The right eye of a toy robot needs a lens that fills a window in its 2 mm thick, curved chest shell and spreads the light of a standard 3 mm lamp behind it. From the lamp's axis, outward and up, the window's corners are at (-11.7, -6.5), (-11.7, -1), (2.5, 7), (7.3, 7.2), (6.5, -2) and (4, -5.3) mm; the lamp points forward, and on its axis the shell's outer skin lies about 9.6 mm ahead of the lamp's base. The lamp must be held by the lens itself, children will poke at it, and 60,000 are wanted a year.

Light-diffusing polycarbonate spreads the lamp's light a little and is tough enough for poking fingers, and a dark tint hides the lamp when it is off. The lens is injection moulded.

Its outline follows the window with a bond line of 0.06 mm. The rim lies 0.6 mm behind the chest's skin, and inside a frame 1.4 mm wide the face is sunk another 0.5 mm. The surrounding shell therefore takes the scratches.

The body follows the chest's curve and is about 2 mm thick at the frame and 1.5 mm in the face, so it cools evenly. A round socket stands on its back, with a 3.1 mm bore that centres the lamp. The bore stops short of the front face, so the lamp can't be pushed through. With 0.1 mm of play it doesn't grip the lamp, so hot-melt round the lamp's flange holds it in the socket. Lamp and lens go into the chest as one unit.

The lamp's tip stands about 3.3 mm behind the face, so in a clear, smooth lens a lamp with a 30° beam would show as a spot some 5 mm across in an eye 19 mm wide. In a face 1.5 mm thick the diffusing grade alone widens the spot by only a few millimetres, so with such a lamp the eye still shows a spot, and the lens doesn't spread the light as the brief asks. The lamp must therefore be a wide-angle 3 mm type, with a beam of about 120°, and its designer is asked for one. It lights 3.3 mm x tan 60° = 5.7 mm of the face on each side of the 3 mm lamp, some 14 mm across, and the lens's back beside the socket too. The middle stays brightest, for the wide rays must first cross the socket's tinted wall, about 1.2 mm thick, which dims them. A lit sample must show whether the glow reaches the far corner, 13 mm from the lamp's axis, and the upper outer one, which the chest's curve brings back about level with the lamp's tip.

The part in CadQuery (millimetres):

```python
"""Right lens, where it sits in the robot: +x is the robot's left, -y its front, z up.

The lamp's axis runs along y at x = -27.5, z = 208; the lamp's base is at y = -44.
"""

import math
import cadquery as cq

DRAFT = 1  # degrees, on walls
PIN_DRAFT = 0.6
CEMENT = 0.06  # bond line under a trim
CHEST = {0: [(-59.3, 194), (-57.5, 208), (-51.5, 222.5), (-38, 231), (-20, 238), (4, 244.5)],
         22: [(-55.5, 196), (-54.3, 210), (-49, 222.3), (-37, 231), (-20, 238), (4, 244.5)],
         41: [(-51, 199), (-50, 212), (-45.5, 222.5), (-35, 231), (-19, 238), (4, 244)]}
CHEST_FLOOR = {0: 177, 22: 186, 41: 197.5}
EYE_FRAME = 1.4  # round the lens's sunken face
EYE, EYE_LAMP = [(15.8, 201.5), (15.8, 207), (30, 215), (34.8, 215.2), (34, 206), (31.5, 202.7)], (27.5, 208)
LAMP_BORE = 3.1


def lean(depth, degrees=DRAFT):
    """How far a drafted wall leans over that depth."""
    return abs(depth) * math.tan(math.radians(degrees))


def corners(outline, inset):
    """The corners of a clockwise outline that is moved in by inset."""
    points = [cq.Vector(*p) for p in outline]
    out = []
    for k, p in enumerate(points):
        u, v = (p - points[k - 1]).normalized(), (points[(k + 1) % len(points)] - p).normalized()
        mitre = inset / (1 + u.dot(v))
        out.append((p.x + (u + v).y * mitre, p.y - (u + v).x * mitre))
    return out


def slab(outline, root, tip, inset=0.0, draft=DRAFT):
    """A drafted extrusion along y that narrows from root to tip."""
    top = inset + lean(tip - root, draft)
    return (
        cq.Workplane("XZ", origin=(0, root, 0))
        .polyline(corners(outline, inset)).close()
        .workplane(offset=root - tip)
        .polyline(corners(outline, top)).close()
        .loft(ruled=True)
    )


def post(at, d, root, tip, draft=PIN_DRAFT):
    """A boss along y that is d across at its tip and grows toward its root."""
    return cq.Workplane(obj=cq.Solid.makeCone(
        d / 2 + lean(tip - root, draft), d / 2, tip - root,
        cq.Vector(at[0], root, at[1]), cq.Vector(0, 1, 0)))


def rod(at, d, h0, h1):
    return cq.Workplane("XZ", origin=(at[0], h0, at[1])).circle(d / 2).extrude(h0 - h1)


def chest_section(x, inset):
    line = [cq.Vector(y, z) for y, z in CHEST[x]]
    ways = [(b - a).normalized() for a, b in zip([line[0], *line], [*line[1:], line[-1]])]
    line = [p + cq.Vector(u.y, -u.x) * inset for p, u in zip(line, ways)]
    line[0] += ways[0] * inset
    line[-1] += ways[-1] * (2 * inset)
    points = [(p.x, p.y) for p in line]
    h = x - 0.8 * inset if x > 40 else x
    return (
        cq.Workplane("YZ", origin=(h, 0, 0))
        .spline(points, parameters=[0, 1, 2, 3, 4.2, 5.7])
        .lineTo(points[-1][0], CHEST_FLOOR[x] + inset)
        .lineTo(points[0][0], CHEST_FLOOR[x] + inset)
        .close()
        .val()
    ) if False else cq.Wire.assembleEdges([
        cq.Edge.makeSpline([cq.Vector(h, y, z) for y, z in points], parameters=[0, 1, 2, 3, 4.2, 5.7]),
        cq.Edge.makeLine(cq.Vector(h, *points[-1]), cq.Vector(h, points[-1][0], CHEST_FLOOR[x] + inset)),
        cq.Edge.makeLine(cq.Vector(h, points[-1][0], CHEST_FLOOR[x] + inset), cq.Vector(h, *points[0])),
    ])


def chest_front(inset=0.0):
    """The left half of the chest as far as its ridge."""
    return cq.Workplane(obj=cq.Solid.makeLoft([chest_section(x, inset) for x in CHEST]))


def make_left_lens():  # of light-diffusing polycarbonate, for a wide-angle lamp
    return (
        slab(EYE, -44, -62, CEMENT - lean(9))
        .intersect(chest_front(0.6))
        .cut(slab(EYE, -62, -44, EYE_FRAME - lean(9, 3), 3).cut(chest_front(1.1)))
        .cut(chest_front(2.6).cut(post(EYE_LAMP, 5.4, -60, -44.5)))  # socket of the lamp
        .cut(rod(EYE_LAMP, LAMP_BORE, -40, -50.5))
        .cut(rod(EYE_LAMP, 9, -40, -45))
    )


def make_right_lens():
    return make_left_lens().mirror("YZ")


result = make_right_lens()
```
